All motor power for a robot enters through one terminal box on its base, and the sockets sit in the box's lid. The box is 200 × 146 mm outside with 20 mm corner radii and 10 mm walls; from its centre, six M4 threads lie at x = −76, 0 and 76, y = ±68. One socket needs an opening of 112 × 35 mm and four M4 screws at 130 × 32, under a flange of 140 × 43. The other needs a 50 mm hole and four M4 screws on a 74 mm circle, under a 66 mm square flange. An earth wire enters by an M16 × 1.5 gland. Sockets are screwed on from outside, with no room for nuts behind. Wet slurry may splash the box. We build 60 a year.

The two flanges are 43 and 66 mm high, and only about 129 mm is free between the rows of lid screws. Placing the long socket at y = 36 and the square one at y = −26 leaves 7.5 mm between them and at least 5.5 mm to the screw heads. The gland takes the free corner beside the square socket, at x = 66, y = −30.

With no nuts behind, the plate itself must hold the threads. At 5 mm thick it gives the M4 screws seven turns and the gland's fine thread three.

5052-H32 sheet stands the wet. The outline, both openings and the six 5 mm screw holes are laser cut, then the threads are tapped. The lid covers the box's full outline, so the whole 10 mm rim can carry a gasket. It is tumbled and painted.

The part in build123d (millimetres):

```python
"""Motor box lid."""

import math
from collections import namedtuple
from build123d import *

PITCH = {3: 0.5, 4: 0.7, 5: 0.8, 6: 1, 8: 1.25, 10: 1.5, 12: 1.75, 16: 2, 20: 2.5, 24: 3}
FINE = {10: 1, 12: 1, 16: 1.5, 23: 1, 24: 1.5, 39: 3, 40: 1.5, 50: 1.5}  # pitches of plugs, fittings and rod ends
LEAD_IN = 0.8
Bolts = namedtuple("Bolts", "pcd count m")
WAYS = {"+X": (1, 0, 0), "-X": (-1, 0, 0), "+Y": (0, 1, 0), "-Y": (0, -1, 0), "+Z": (0, 0, 1), "-Z": (0, 0, -1)}
ORIGIN = (0, 0, 0)
Slot = namedtuple("Slot", "name up a b d high")
Holes = namedtuple("Holes", "name up spots d depth kind point", defaults=("drill", 140))


def facing(up, at=ORIGIN):
    """The plane at a point that looks toward up, which is a name or a direction."""
    way = Vector(WAYS.get(up, up))
    return Plane(origin=at, x_dir=(1, 0, 0) if abs(way.X) < 1e-6 else (0, 1, 0) if up in WAYS else (0, 0, 1), z_dir=way)


def place(up, at=ORIGIN, turn=0):
    return facing(up, at).location * Rot(0, 0, turn)


def polar(radius, angle):
    return radius * math.cos(math.radians(angle)), radius * math.sin(math.radians(angle))


def circle_of(bolts, up="+Z", at=ORIGIN, start=None):
    """The points of a bolt circle; they straddle the centre lines unless a first angle is given."""
    step = 360 / bolts.count
    return [tuple(facing(up, at).from_local_coords(polar(bolts.pcd / 2, (step / 2 if start is None else start) + k * step))) for k in range(bolts.count)]


def half_section(profile):
    """The sketch of a round piece, from (diameter, z) corners."""
    return Face(Wire.make_polygon([(d / 2, 0, z) for d, z in profile]))


def turned(profile, up="+Z", at=ORIGIN):
    return place(up, at, 17) * Solid.revolve(half_section(profile), 360, Axis.Z)


def oblong(up, a, b, d):
    along = (Vector(b) - Vector(a)).normalized() * d / 2
    side, a, b = facing(up).z_dir.cross(along), Vector(a), Vector(b)
    return Wire([Edge.make_line(a - side, b - side), Edge.make_three_point_arc(b - side, b + along, b + side), Edge.make_line(b + side, a + side), Edge.make_three_point_arc(a + side, a - along, a - side)])


THREADS, REAM_RUN_OUT = {"tap": PITCH, "fine": FINE}, 2


def drill_size(holes):
    """Diameter and full depth of the drill that goes first."""
    if holes.kind in THREADS:
        pitch = THREADS[holes.kind][holes.d]
        return round(holes.d - pitch + 0.01, 1), holes.depth + 3 * pitch
    return (holes.d - 0.2, holes.depth + REAM_RUN_OUT) if holes.kind == "ream" else (holes.d, holes.depth)


def cuts(feature):
    """The solids that a machined feature takes away."""
    f = feature
    if isinstance(f, Slot):
        return [Solid.extrude(Face(oblong(f.up, f.a, f.b, f.d)), facing(f.up).z_dir * f.high)]
    if isinstance(f, Holes):
        d, depth = drill_size(f)
        profile = [(0, 0.5), (f.d, 0.5), (f.d, -f.depth), *([(d, -f.depth), (d, -depth)] if f.kind != "drill" else []), (0, -depth - d / 2 / math.tan(math.radians(f.point / 2)))]
    elif f.fit and not f.island:
        profile = [(0, 0), (f.d, 0), (f.d, f.high - LEAD_IN), (f.d + 2 * LEAD_IN, f.high), (0, f.high)]
    else:
        high = -f.high if f.back else f.high
        profile = [(f.island, 0), (f.d, 0), (f.d, high), (f.island, high)]
    return [turned(profile, f.up, spot) for spot in f.spots]


def machine(features):
    """Cuts the features, one after the other, from the part that is being built."""
    for feature in features:
        add(cuts(feature), mode=Mode.SUBTRACT)


BOX_SIZE = (200, 146)
BOX_WALL = 10
BOX_CORNER = 20
LID_THICK = 5
LID_SCREWS = [(x, side * (BOX_SIZE[1] - BOX_WALL) / 2) for x in (-76, 0, 76) for side in (-1, 1)]
SOCKET_HOLE, SOCKET_BOLTS = 50, Bolts(74, 4, 4)
MOTOR_SOCKET_Y, SPINDLE_SOCKET_Y, MOTOR_CUT_OUT, MOTOR_SOCKET_SCREWS = 36, -26, (112, 35), [(x, y) for x in (-65, 65) for y in (-16, 16)]
LID_TAPS = Holes("socket screws", "+Z", circle_of(SOCKET_BOLTS, at=(0, 0, LID_THICK)), 4, 7, "tap")
MOTOR_LID_TAPS = LID_TAPS._replace(spots=circle_of(SOCKET_BOLTS, at=(0, SPINDLE_SOCKET_Y, LID_THICK)) + [(x, y + MOTOR_SOCKET_Y, LID_THICK) for x, y in MOTOR_SOCKET_SCREWS])
EARTH_GLAND = Holes("gland of the earth wire", "+Z", [(66, -30, LID_THICK)], 16, 9, "fine")


def lid_plate(socket_y, *taps, cut_out=None):
    with BuildPart() as lid:
        with BuildSketch():
            RectangleRounded(*BOX_SIZE, BOX_CORNER)
            with Locations((0, socket_y)):
                Circle(SOCKET_HOLE / 2, mode=Mode.SUBTRACT)
            with Locations(*LID_SCREWS):
                Circle(2.5, mode=Mode.SUBTRACT)
            if cut_out:
                with Locations((0, MOTOR_SOCKET_Y)):
                    RectangleRounded(*cut_out, 3, mode=Mode.SUBTRACT)
        extrude(amount=LID_THICK)
        machine(taps)
    return lid.part


result = lid_plate(SPINDLE_SOCKET_Y, MOTOR_LID_TAPS, EARTH_GLAND, cut_out=MOTOR_CUT_OUT)
```
